- Holds and cools the stator of a built-in spindle motor. One per machine, 100 machines a year.
- Datum: the front shoulder of the housing's 66 mm bore, x = 0, counted rearward.
- Stator: 56 mm across, x = 4 to 54, put in from the rear and bonded. The rotor turns 0.3 mm inside it.
- Rear cap: its face is at x = 111. It holds this part from turning by a 2 mm pin at radius 30.5, 150 degrees round from +y toward +z.
- Coolant, water at up to 3 bar, enters through the housing at x = 17, 20 degrees round from +y toward +z, and leaves at x = 81, 140 degrees further round. None may reach the winding. The spindle gets 1.5 l/min in all, and a part of that goes to its bearings instead of through this jacket.
- Spent bearing air enters the motor through a 4 mm hole in the front shoulder, at radius 27.5.
- About 200 W of heat, an estimate; motor torque up to 0.3 N m.

Water has to pass close to the winding but never touch it, so a sleeve with channels on its outside sits between stator and housing. It is turned from CuSn12. Bronze doesn't rust in the coolant and conducts heat about three times as well as stainless.

Five ring channels, 12 mm wide, leave 2.5 mm of wall over the stator bore. Flats on alternate sides of the four fins between them make the water go round to the far side each time before it moves on. Each flat opens about 30 mm², where all of the spindle's 1.5 l/min would flow at 25,000 / 30 = 830 mm/s; the jacket's share flows more slowly.

An O-ring groove at each end, at x = 6 and 93, shuts the channels off. The outside has only 0.02 mm of radial play in the housing, and the stator as much inside, which protects the rotor's 0.3 mm gap.

A 1 mm lip in front stops the stator at x = 4. Its 2.5 mm chamfer keeps the spent-air hole open. A 2 mm hole in the rear face takes the pin.

The part in build123d (millimetres):

```python
"""Stator jacket. Coolant runs both ways round it in each of five channels, and crosses the fins by flats on alternate sides.

x counts forward from the blade: the housing's shoulder, the brief's datum, lies at x = -316, and the rear cap's face at x = -427.
"""

import itertools
import math
from build123d import *

X, Y, Z = Vector(1, 0, 0), Vector(0, 1, 0), Vector(0, 0, 1)
CUT = Mode.SUBTRACT
LEFT, RIGHT = SIDES = (-1, 1)


def axes(origin, x, z):
    return Location(Plane(origin, x_dir=x, z_dir=z))


def pair(half, middle=0):
    return middle - half, middle + half


def tan(degrees):
    return math.tan(math.radians(degrees))


DRILL_POINT = 118
GLANDS = {1.5: (1.15, 2), 2: (1.55, 2.65)}  # an O-ring's cord: its groove's depth and width
TAIL = -430
TAIL_CAP = 15
TAIL_SPIGOT = 3
WINDING_X = (-370, -320)
WINDING_D = 56
JACKET_X, JACKET_D, CHANNEL_D, CHANNEL_WIDE = (TAIL + TAIL_SPIGOT, -316), 66, 61, 12
CHANNELS_X, JACKET_SEALS_X = [-333 - 16 * k for k in range(5)], (-322, -409)


def endwise(x, radius, angles, way):
    """Places on a face across the spindle; the angles count from +y toward +z."""
    return [Rot(angle, 0, 0) * axes((x, radius, 0), Y, way) for angle in angles]


SILENCER_SEAT, BRUSH_SEAT, JACKET_PIN_AT = (endwise(x, r, [angle], -X)[0] for x, r, angle in ((TAIL - TAIL_CAP, 22, 55), (TAIL - TAIL_CAP, 0, 0), (JACKET_X[0], 30.5, 150)))


def outline(corners):
    """A closed sketch through corners (u, v) or (u, v, radius); a negative radius is a chamfer of that size."""
    spots, turns, edges = [Vector(*corner[:2]) for corner in corners], [], []
    for k, (spot, corner) in enumerate(zip(spots, corners)):
        if len(corner) == 2:
            turns.append([spot])
            continue
        back, on = (spots[k - 1] - spot).normalized(), (spots[(k + 1) % len(spots)] - spot).normalized()
        radius, half = corner[2], math.radians(back.get_angle(on)) / 2
        run = radius / math.tan(half)
        crown = spot + (back + on).normalized() * (radius / math.sin(half) - radius)
        turns.append([spot + back * run, crown, spot + on * run] if radius > 0 else [spot - back * radius, spot - on * radius])
    for k, turn in enumerate(turns):
        if (turns[k - 1][-1] - turn[0]).length > 1e-6:
            edges.append(Edge.make_line(turns[k - 1][-1], turn[0]))
        if len(turn) > 1:
            edges.append(Edge.make_three_point_arc(*turn) if len(turn) == 3 else Edge.make_line(*turn))
    return Face(Wire(edges))


def block(xs, ys, zs, mode=Mode.ADD):
    with Locations((sum(xs) / 2, sum(ys) / 2, sum(zs) / 2)):
        Box(*(abs(b - a) for a, b in (xs, ys, zs)), mode=mode)


def turned(profile, axis=Z, mode=Mode.ADD):
    """A profile of (radius, place along the axis), revolved."""
    body = revolve(Plane.XZ * outline(profile), Axis.Z, mode=Mode.PRIVATE)
    add(body if axis is Z else axes((0, 0, 0), Y, X) * body, mode=mode)


def barrel(d, span, bore=0, axis=Z, mode=Mode.ADD):
    turned([(bore / 2, span[0]), (d / 2, span[0]), (d / 2, span[1]), (bore / 2, span[1])], axis, mode)


def point(d):
    return d / 2 / tan(DRILL_POINT / 2)


def blind(seats, d, depth):
    """Holes that end in the drill's point."""
    with Locations(*seats):
        turned([(0, 0), (d / 2, 0), (d / 2, -depth), (0, -depth - point(d))], mode=CUT)


def seal_groove(d, at, cord, axis=Z):
    """The groove for an O-ring round a spigot that goes into a bore of this size."""
    deep, wide = GLANDS[cord]
    barrel(d + 1, pair(wide / 2, at), d - 2 * deep, axis, CUT)


outside, bore = JACKET_D / 2 - 0.02, WINDING_D / 2 + 0.02
with BuildPart() as jacket:
    turned([(bore, JACKET_X[0], -0.5), (outside, JACKET_X[0], -0.5), (outside, JACKET_X[1], -1), (bore - 1, JACKET_X[1], -2.5), (bore - 1, WINDING_X[1]), (bore, WINDING_X[1])], X)
    for x in CHANNELS_X:
        barrel(JACKET_D + 1, pair(CHANNEL_WIDE / 2, x), CHANNEL_D, X, CUT)
    for xs, side in zip(itertools.pairwise(CHANNELS_X), itertools.cycle(SIDES)):
        block(xs, (side * (CHANNEL_D + 1) / 2, side * JACKET_D), pair(JACKET_D), CUT)
    for x in JACKET_SEALS_X:
        seal_groove(JACKET_D, x, 2, X)
    blind([JACKET_PIN_AT], 2, 6)

result = jacket.part
```
